Each of the two distance sensors in a pool robot's nose has an infrared emitter and a receiver side by side on one board, behind a shared clear pane. The pane reflects some of the light straight back, and the receiver takes that for a wall. Design the screen that stands between the two.

Measured forward from the board's face, the room is 14.2 mm high for the first 7.9 mm, then 10.1 mm high for another 2.7 mm, up to the pane's inside. Both steps are centred on the same line. The moulded case varies by a tenth or two.

The room is dry and sealed for life, and sees -10 to 45 °C. Nothing loads the screen. It goes in by hand before the board. We need 60,000 a year.

Light gets round a screen at its edges, so the edges have to touch everywhere. A rigid plate would need a gap for the case's tolerance; soft black foam can be made too large and pressed in.

The outline is the stepped section of the room with a little added: 14.6 mm high, then 10.4 mm, and 11.1 mm deep where the room has 10.6 mm. The foam is therefore squeezed by 0.1 to 0.2 mm at each side and by 0.5 mm between board and pane. That takes up the case's variation without pushing hard on the board.

The step needs a squeeze of its own. With a wide part 7.9 mm deep, just as the room's is, nothing would squeeze the foam against the two ledges there, each 2 mm high, and a case that is 0.2 mm deeper at the step would leave a slit of 0.2 mm for the light. The outline's wide part is therefore 8.4 mm deep, within the same 11.1 mm. The foam is squeezed by 0.5 mm there too, and by 0.3 mm in that deeper case.

It is cut from 3 mm sheet on a steel-rule die. The shape is flat with square corners, so one stroke finishes it, and it is the same either way up.

CAD program (build123d, mm):

```python
"""Sensor baffle. Black foam between emitter and receiver: it keeps the pane's own reflection from the receiver"""

import math
from build123d import *

THIN = 2.5  # covers, wheels, small mouldings
DRAFT = 1  # degrees
SENSOR_Y = -218
SENSOR_PANE = (29, 14)
PCB = 1.6
BAFFLE = 3
SENSOR_CASE = (36, 21)
SENSOR_BACK = -198
SENSOR_BOARD_Y = -204


def slope(degrees):
    return math.tan(math.radians(degrees))


def both(half):
    """The corners (x, y, radius) of an outline that is symmetric about x = 0, from those on +x, front to rear."""
    return [*half, *[(-x, y, r) for x, y, r in reversed(half)]]


def outline(corners, z=0, grow=0, least=0.3):
    """A closed wire at height z through corners (x, y, radius), counter-clockwise, moved outward by grow."""
    bends = []
    for before, (x, y, r), after in zip([corners[-1], *corners], corners, [*corners[1:], corners[0]]):
        a, b = Vector(x - before[0], y - before[1]).normalized(), Vector(after[0] - x, after[1] - y).normalized()
        turn = math.atan2(a.cross(b).Z, a.dot(b))
        out = Vector(a.Y + b.Y, -a.X - b.X).normalized()
        tip = Vector(x, y, z) + out * (grow / math.cos(turn / 2))
        if r:
            r = max(r + grow * math.copysign(1, turn), least)
            run = r * abs(math.tan(turn / 2))
            bends.append((tip - a * run, tip - out * math.copysign(r / math.cos(turn / 2) - r, turn), tip + b * run))
        else:
            bends.append((tip,))
    edges = []
    for bend, following in zip(bends, [*bends[1:], bends[0]]):
        if len(bend) == 3:
            edges.append(Edge.make_three_point_arc(*bend))
        edges.append(Edge.make_line(bend[-1], following[0]))
    return Wire(edges)


def prism(corners, z0, z1, draft=DRAFT, grow=0, least=0.3):
    """The outline at z0, carried to z1; it narrows by the draft on the way, or widens if that is negative."""
    return Solid.make_loft([outline(corners, z0, grow, least), outline(corners, z1, grow - abs(z1 - z0) * slope(draft), least)], ruled=True)


SENSOR_FACE = -SENSOR_Y - THIN + SENSOR_BACK  # from the open back of a sensor's case to the face that lies on the shell


def baffle_outline():
    """The section of the room between a sensor's board and its pane, and a little more. x is the height from the room's middle line;
    y runs forward from the open back of the case, which lies 7.6 behind the board's face."""
    board, shoulder, pane = SENSOR_BACK - SENSOR_BOARD_Y + PCB, SENSOR_FACE - 1.5, SENSOR_FACE + THIN - 1.3  # the last two lie 0.5 past the case's ledges and pane
    wide, narrow = SENSOR_CASE[1] / 2 - 3.2, SENSOR_PANE[1] / 2 - 1.8
    return both([(wide, board, 0), (wide, shoulder, 0), (narrow, shoulder, 0), (narrow, pane, 0)])


with BuildPart() as baffle:
    add(prism(baffle_outline(), 0, BAFFLE, 0))

result = baffle.part
```
